A welding torch's lead, up to 45 mm across, runs along the axis of a robot's forearm joint, straight through a reducer whose hollow input shaft (bore 55.1 mm) spins at about 3000 rpm. This part keeps the two apart. At the front it plugs into the forearm: a 53.2 mm bore with an O-ring near its end, closed by a shoulder with a 50 mm opening. At the rear it turns slowly in a plastic bush with a 53.3 mm bore, whose lip stands 224.8 mm behind that shoulder. It should pull out backwards for cleaning and find its way back through the O-ring. Grease, welding dust and a sliding lead are its daily company. Four hundred are made a year.

Only a thin wall fits between lead and shaft. A tube of 53 mm with a 1.5 mm wall leaves 50 mm inside, 5 more than the lead's largest part, and stands 1.05 mm clear of the spinning bore all round. Its inside is flush with the 50 mm opening ahead, so the lead meets no step.

Stainless 304 stands the rubbing and needs no coating, which would wear off in the bush and under the O-ring. Drawn tube comes in the right section, but its outside may be 0.25 mm over size, and the forearm's bore leaves only 0.2 mm. It is therefore ordered drawn or ground to between 52.9 and 53.0 mm outside. The work is then a saw cut to 224 mm, a faced front end and the chamfers at both ends. That length leaves 0.8 mm of play between shoulder and lip, which hold the tube in without a screw.

The front edge has a 1 mm chamfer to spread the O-ring when the tube is pushed back in. The other three edges are broken by 0.3 mm: left sharp, the inner ones would scrape the sliding lead, and the rear outer one the bush.

CAD program (CadQuery, mm):

```python
"""Guide tube. The torch lead's way through the forearm joint, 50 clear; it pulls out backward, and its chamfer leads it back through the O-ring. z = 0 is its rear end, and z points to the front."""

import cadquery as cq

LEAD = 0.5
BREAK = 0.3  # on the edges that would scrape the torch lead or the bush
GUIDE_TUBE = (53, 1.5, 79, 303)


def tube(d, wall, length):
    return cq.Workplane("XY").circle(d / 2).circle(d / 2 - wall).extrude(length)


result = (
    tube(*GUIDE_TUBE[:2], GUIDE_TUBE[3] - GUIDE_TUBE[2])
    .faces("<Z").edges().chamfer(BREAK)
    .faces(">Z").edges(cq.selectors.RadiusNthSelector(0)).chamfer(BREAK)
    .faces(">Z").edges(cq.selectors.RadiusNthSelector(-1)).chamfer(2 * LEAD)
)
```
